- Upright wall on the left of a 3.5-inch drive bay. It holds up the bay's roof, guides the drive carrier and takes the pull of the carrier's locking lever.
- Datum: y = 0 at the rack posts, rearward positive; z = 0 under the chassis floor.
- Floor sheet: z 0 to 1, with slots 12.2 × 1.2 mm at y 12 and 128. A rib in the floor rises to z 2.3 between y 28 and 110.
- Roof sheet: z 29.5 to 30.5, with the same slots. It is lowered on afterwards.
- Front of the chassis: y −12.5. The drive ends at y 147.
- The lever has two claws, z 7.4–10.9 and 20.9–24.4. Shut, their front edges lie at y −10.2; opening, they sweep back to y −7. They need 0.6 mm of float and may reach 1 mm into the wall, not beyond.
- Load: 25 N forward on each claw.
- 100,000 a year, dry indoor air.

A flat blank of 1 mm galvanised steel does the whole job, so one press tool makes it without a bend.

Two tenons, 12 long, pass through the slots in floor and roof. Below, 18 mm shoulders stand on the floor sheet; the rest of the lower edge stays at z 2.4, clear of the rib. The upper edge carries the roof at z 29.5. The tenons end within both sheets, so nothing projects.

The claws get two windows, 6 long and 4.9 high, with their front edge at y −10.8. That gives the 0.6 float, and 0.7 above and below each claw. A strip 1.7 deep remains ahead of each window. As a simple beam over 4.9 mm it sees 25 × 4.9 / 4 = 31 N·mm, or 64 MPa, which mild steel bears easily. The wall is as thick as the claws may reach, so they end flush and the next carrier can pass.

CAD program (FreeCAD, mm):

```python
"""Bay wall."""

import FreeCAD as App
import Part
from FreeCAD import Vector

FRONT = -12.5
T = 1.0
SIDES = (-1, 1)
DRIVE = (101.6, 147, 26.1)
BAY_Z = 15.9
BAY_H = 27.2
BAY_FLOOR, BAY_TOP, CAGE_TOP = BAY_Z - BAY_H / 2, BAY_Z + BAY_H / 2, BAY_Z + BAY_H / 2 + T
TENON_Y, TENON_W = (12, 128), 12
LEVER_SPLIT = -10.2
CLAW_Z = (5, 8.5)
CLAW_FLOAT = 0.6


def around(middle, size):
    return middle - size / 2, middle + size / 2


def block(x, y, z):
    """A box between limits."""
    return Part.makeBox(x[1] - x[0], y[1] - y[0], z[1] - z[0], Vector(x[0], y[0], z[0]))


wall = block((0, T), (FRONT, DRIVE[1]), (BAY_FLOOR + 0.1, BAY_TOP))
for y in TENON_Y:
    wall = wall.fuse(block((0, T), around(y, TENON_W + 6), (T, BAY_TOP)))
    wall = wall.fuse(block((0, T), around(y, TENON_W), (0.1, CAGE_TOP)))
wall = wall.removeSplitter()

# seats of the lever's claws
seats = []
for s in SIDES:
    seat = block(
        (-2 * T, 2 * T),
        around(LEVER_SPLIT - CLAW_FLOAT + 3, 6),
        around(BAY_Z + s * sum(CLAW_Z) / 2, CLAW_Z[1] - CLAW_Z[0] + 1.4),
    )
    along_x = [e for e in seat.Edges if abs(e.tangentAt(e.FirstParameter).x) > 0.99]
    seats.append(seat.makeFillet(0.5, along_x))

result = wall.cut(seats)
Part.show(result)
```
